Each shank of a six-legged robot ends on a force sensor above the ankle. The part wanted here connects the shank's tube to that sensor.

- Shank: carbon tube, 32 outside, 28 inside.
- Sensor: 58 across; a 19.98 pilot stands 1.5 proud of its top face, with four M4 threads on a 40 circle around it. That face is the datum.
- The sole lies 109 below the datum. It brings up to 710 N along the shank and 210 N sideways.
- A 3 mm cable comes down inside the tube and must leave toward the robot's body, above the sensor, without chafing.
- The screws' heads are 7 mm across and must be reached from above, with the tube in place.
- Dust, grass, dry ground. Six are needed a year.

A disc with a spigot is a lathe job, so it is turned from 6061-T6 bar, and only the screw and cable holes are drilled, in a jig.

The spigot is 27.8 across and 40 long, bonded inside the tube with 0.1 mm of glue a side. Being inside, it leaves the disc free for the screws: their heads reach in to 16.5 from the axis and the tube's wall ends at 16.

The 20 mm bore does two jobs. It centres the sensor's pilot and lets the cable down. The cable leaves through a 5 mm radial hole in the middle of the 8 mm disc, wide enough for a rubber sleeve.

The side force bends the spigot's root with 210 × 0.117 = 25 N m. On 27.8 × 20 that gives 16 MPa, and the weight adds about 2.

The model, in OpenSCAD:

```openscad
// Foot flange. z = 0 lies on the force sensor; the cable leaves by the hole toward +x.

$fn = 96;

LEAD_IN = 0.5;  // chamfer at every seat and shaft end
GLUE = 0.2;  // on the diameter of a bonded socket or spigot; links are bonded in a jig that holds their pivots parallel
CLEAR_M4 = 4.5;
SMALL_TUBE = [32, 28];  // outer and inner diameter
SPIGOT_L = 40;
FOOT_D = 56;
FOOT_FLANGE_T = 8;
FOOT_PCD = 40;
FOOT_BORE = 20;
SLEEVE_D = 5;
EPS = 0.1;

end = FOOT_FLANGE_T + SPIGOT_L;

// Half the section of the flange; outer corners are chamfered.
module section() {
    foot_r = FOOT_D / 2;
    spigot_r = (SMALL_TUBE[1] - GLUE) / 2;
    bore_r = FOOT_BORE / 2;
    c = LEAD_IN;
    polygon([
        [bore_r + c, 0],
        [foot_r - c, 0],
        [foot_r, c],
        [foot_r, FOOT_FLANGE_T - c],
        [foot_r - c, FOOT_FLANGE_T],
        [spigot_r, FOOT_FLANGE_T],
        [spigot_r, end - c],
        [spigot_r - c, end],
        [bore_r + c, end],
        [bore_r, end - c],
        [bore_r, c]
    ]);
}

module flange() {
    difference() {
        rotate_extrude() section();

        // bolt circle
        for (a = [45 : 90 : 315])
            rotate([0, 0, a])
                translate([FOOT_PCD / 2, 0, -EPS])
                    cylinder(d = CLEAR_M4, h = FOOT_FLANGE_T + 2 * EPS);

        // cable hole
        translate([0, 0, FOOT_FLANGE_T / 2])
            rotate([0, 90, 0])
                cylinder(d = SLEEVE_D, h = FOOT_D);
    }
}

flange();
```
